A fork for sheet glass hangs on a robot by a stainless tube, 120 mm outside, that meets the fork's beam at a slant: the beam's face is tilted 34° about the x axis from square to the tube. Design the plate between tube and beam.

Datum: the point where the tube's axis meets the beam's face, with z into the beam. The face's +y side leans away from the robot. The beam has four M12 threads at x = ±98, y = ±95 mm, and two 10 mm dowels at (100, 45) and (-100, -45), standing out 12 mm.

At the tube's other end, six M10 cap screws on a 160 mm circle, from 0° every 60°, hold the adapter to the robot. They are put in and tightened parallel to the tube, past this plate, before the beam goes on. Their heads are 16 mm across.

Moment from fork and glass: 480 N m, twice that in a hard stop. Cleanroom. 300 a year.

What complicates this plate is the six screws that have to get past it. Making it smaller than their circle would leave no room for the beam's screws, so they pass through it instead.

The plate is 240 x 230 mm, laser-cut from 12 mm 304, which welds to the tube. Seen along the slant, a 16 mm head needs 16 / cos 34° + 12 × tan 34° = 27.4 mm of length. So there are six slots, 18 x 30 mm, each shifted to where its screw's line crosses the plate. They stay about 5 mm clear of the tube at the closest, so the weld there must be small.

In a hard stop the upper two M12 screws pull with 5 kN, 2.5 kN each, from corners 76 mm from the tube. On a line across such a corner that touches the tube, 189 mm of plate are left beside the slot: 2500 × 76 / (189 × 12² / 6) = 42 MPa, a fifth of 304's yield strength.

The dowel holes are reamed to 10.03 mm after welding, since they set the fork's position. A 60 mm hole opens the centre.

The part in CadQuery (millimetres):

```python
"""Adapter plate. The tube is welded to its face z = 0; the beam lies on z = 12, where the brief's datum is at x = y = 0."""

import math
import cadquery as cq

CLEAR = {3: 3.4, 4: 4.5, 5: 5.5, 6: 6.6, 8: 9, 10: 11, 12: 13.5, 16: 17.5, 24: 25}


def every(count, start=0):
    return tuple(start + 360 * k / count for k in range(count))


FLANGE_PCD = 160
SLANT = 34
ADAPTER_T = 12
ADAPTER_PLATE = (240, 230)
DRIVER_SLOT = (18, 30, 8.5)


def ring(pcd, angles):
    return [(pcd / 2 * math.cos(math.radians(a)), pcd / 2 * math.sin(math.radians(a))) for a in angles]


def grid(across, along):
    return [(i * across / 2, j * along / 2) for i in (-1, 1) for j in (-1, 1)]


TOOL_SCREWS = ring(FLANGE_PCD, every(6))
ADAPTER_SCREWS = grid(ADAPTER_PLATE[0] - 44, ADAPTER_PLATE[1] - 40)
BEAM_DOWELS = [(k * (ADAPTER_PLATE[0] / 2 - 20), k * 45) for k in (-1, 1)]
DRIVER_SLOTS = [
    (x, (y - ADAPTER_T / 2 * math.sin(math.radians(SLANT))) / math.cos(math.radians(SLANT)))
    for x, y in TOOL_SCREWS
]

slots = (
    cq.Workplane("XY")
    .pushPoints(DRIVER_SLOTS)
    .rect(*DRIVER_SLOT[:2])
    .extrude(ADAPTER_T)
    .edges("|Z")
    .fillet(DRIVER_SLOT[2])
)

result = (
    cq.Workplane("XY")
    .box(*ADAPTER_PLATE, ADAPTER_T, centered=(True, True, False))
    .edges("|Z")
    .fillet(20)
    .faces(">Z")
    .workplane(origin=(0, 0, 0))
    .hole(60)
    .faces(">Z")
    .workplane(origin=(0, 0, 0))
    .pushPoints(ADAPTER_SCREWS)
    .hole(CLEAR[12])
    .faces(">Z")
    .workplane(origin=(0, 0, 0))
    .pushPoints(BEAM_DOWELS)
    .hole(10.03)
    .cut(slots)
)
```
